- Through this part the user watches piston and bubbles in a burette's glass cylinder.
- Datum: the cylinder's axis, with z = 0 at the frame's foot.
- It fills an opening in the front housing shell, 34.1 mm wide with a flat top at z = 44.7 and a half-elliptical bottom reaching z = 12. The opening narrows by 1° a side toward the front.
- The shell is a 2 mm wall on a cone, 38 mm across outside at z = 6.8 and 44.4 mm at z = 149. The part is laid in from behind, before shell and frame are joined.
- Behind it stands the frame: 29 mm across up to z = 39.7, and 21 mm above z = 41.2. An 18 × 24 mm opening in it, centred at z = 24, shows the glass; at most 1 mm of its edge may be covered. Higher up, a slot 3.2 mm wide runs up the middle of the frame's front from z = 41.3 to 76.3; a guide pin travels in it and stands out to 12 mm from the axis.
- A thumb may press anywhere on it with 30 N.
- Occasional splashes of dilute acid or alkali, wiped off; ethanol wipes; 10 to 30 °C.
- 2,000 a year.

Shell and frame can trap the window between them, so it needs neither glue nor screws. A flange, 1.1 mm thick, reaches 1.2 mm behind the opening's edge at top and bottom and stops it from falling out forward.

Against a thumb from the front, three slim feet reach back to within 0.1 mm of the frame. One stands at the bottom, at z = 12.1, and two at the top, at z = 44.4 and 4.5 mm either side of the middle. The upper two are clear of the opening that shows the glass, and stand either side of the guide pin's slot. The bottom one covers about 1 mm of its edge and bears on the frame with only 1.2 mm²: even if it took all 30 N, that is 25 MPa.

Polycarbonate is clear and tough enough for this. Alkali attacks it slowly, so splashes should be wiped off.

It is injection-moulded. The pane is about 3.4 mm thick and follows the housing's cone, standing 0.3 mm proud. It leaves a 0.15 mm gap round the opening, and its edges have the same 1° draft.

The model, in FreeCAD:

```python
"""Window."""

import FreeCAD as App
import Part
from FreeCAD import Vector
from math import pi, radians, tan

WALL = 2
DRAFT = 1
FRONT = App.Rotation(Vector(1, 0, 0), 90)
SLEEVE_D = 29
GUIDE_D = 21
FRAME_H = 85
HOUSING = [(19, 6.8), (22.2, 149)]  # r, z of its outline
WINDOW_W, WINDOW_Y, WINDOW_Z, WINDOW_TOP = 34.2, 7.5, 11.8, 44.7
WINDOW_T, WINDOW_FEET = 1.1, [(0, WINDOW_Z + 0.3, SLEEVE_D), *[(x, WINDOW_TOP - 0.3, GUIDE_D) for x in (-4.5, 4.5)]]  # x, z, the frame's size there


def post(d, start, end, draft):
    """A round boss or cored hole along z that narrows from start to end."""
    length = abs(end - start)
    return Part.makeCone(d / 2, d / 2 - length * tan(radians(draft)), length, Vector(0, 0, start), Vector(0, 0, end - start))


def barrel(inset):
    (r1, z1), (r2, z2) = HOUSING
    return Part.makeCone(r1 - inset, r2 - inset, z2 - z1, Vector(0, 0, z1))


def shield(grow):
    """The window's outline, drawn out toward -y with draft."""
    outlines = []
    for y in (3, 23):
        more = grow - (y - 3) * tan(radians(DRAFT))
        half, top = WINDOW_W / 2 + more, WINDOW_TOP + more
        center = Vector(0, -y, WINDOW_TOP - 2)
        height = WINDOW_TOP - 2 - WINDOW_Z + more
        ellipse = Part.Ellipse(center + Vector(0, 0, height), center + Vector(-half, 0, 0), center)
        side = ellipse.toShape(pi / 2, 3 * pi / 2)  # the lower half
        rest = Part.makePolygon([
            center + Vector(half, 0, 0),
            Vector(half, -y, top),
            Vector(-half, -y, top),
            center + Vector(-half, 0, 0),
        ])
        outlines.append(Part.Wire([side] + rest.Edges))
    return Part.makeLoft(outlines, True, True)


def window_feet():  # they stand on the frame, so that the window can't be pushed in
    feet = []
    for x, z, frame in WINDOW_FEET:
        foot = post(1.9, 19, WINDOW_Y, 0.6).transformed(App.Placement(Vector(x, 0, z), FRONT).toMatrix())
        foot = foot.common(barrel(WALL + WINDOW_T / 2))
        feet.append(foot.cut(Part.makeCylinder((frame + 0.2) / 2, FRAME_H)))
    return feet


pane = barrel(-0.3).common(shield(-0.15))
flange = barrel(WALL).common(shield(1.2))  # the flange behind the shell
pane = pane.fuse(flange).removeSplitter()
pane = pane.cut(barrel(WALL + WINDOW_T))
pane = pane.cut(Part.makeBox(60, 30, 160, Vector(-30, -WINDOW_Y, 0)))
pane = pane.multiFuse(window_feet()).removeSplitter()

result = pane
Part.show(result)
```
